Design the removable side cover of a camera housing on an indoor robot. Both sides use the same cover, so two are needed a year.

- The housing is 228 mm long and 156 mm high. It is folded from 1.21 mm sheet, and the folds along its top and bottom edges have an outside radius of 2.42 mm.
- The cover lies on flat lips inside those folds and hides the open ends of the front and rear walls.
- Four M3 threads lie in the lips: 178 mm apart lengthwise and centred, each 12 mm from the housing's top or bottom.
- The cover carries no load. It comes off with a hand tool whenever the camera needs adjusting.
- Visitors can touch it, so no sharp edges.

With no load and flat lips to lie on, a flat sheet is enough. I use the housing's own gauge, 1.21 mm, in 5052-H32, cut to outline and painted.

The length is the housing's full 228 mm, which covers the end walls' open edges. The height must stop where the folds begin to curve, or the cover would stand off its lips: 156 - 2 x 2.42 = 151.16 mm.

Four 3.4 mm holes on a 178 x 132 mm grid match the threads. The pattern is symmetrical both ways, so the same part fits left or right and either way up.

The corners are rounded to 2 mm. So thin and wide a sheet would bend in a tumbler, so its outer edges are brushed by hand to about 0.3 mm on both faces before painting.

The model, in CadQuery:

```python
"""Side panel."""

import cadquery as cq

CASE_T = 1.21
EDGE_BREAK = 0.3
CLEAR = {2: 2.4, 3: 3.4, 4: 4.5, 5: 5.5, 6: 6.6, 8: 9}  # ISO 273 medium
CASE_BACK = -160
CASE_FRONT = 68
CASE_H = 156
CASE_SCREW_IN = 12
PANEL_SCREWS = (CASE_BACK + 25, CASE_FRONT - 25)
edge = EDGE_BREAK

part = (
    cq.Workplane("XY")
    .rect(CASE_FRONT - CASE_BACK, CASE_H - 4 * CASE_T)
    .extrude(CASE_T)
    .edges("|Z")
    .fillet(2)
)
if edge:
    part = part.faces("<Z or >Z").edges().chamfer(edge)

result = (
    part.faces(">Z")
    .workplane()
    .rarray(PANEL_SCREWS[1] - PANEL_SCREWS[0], CASE_H - 2 * CASE_SCREW_IN, 2, 2)
    .hole(CLEAR[3])
)
```
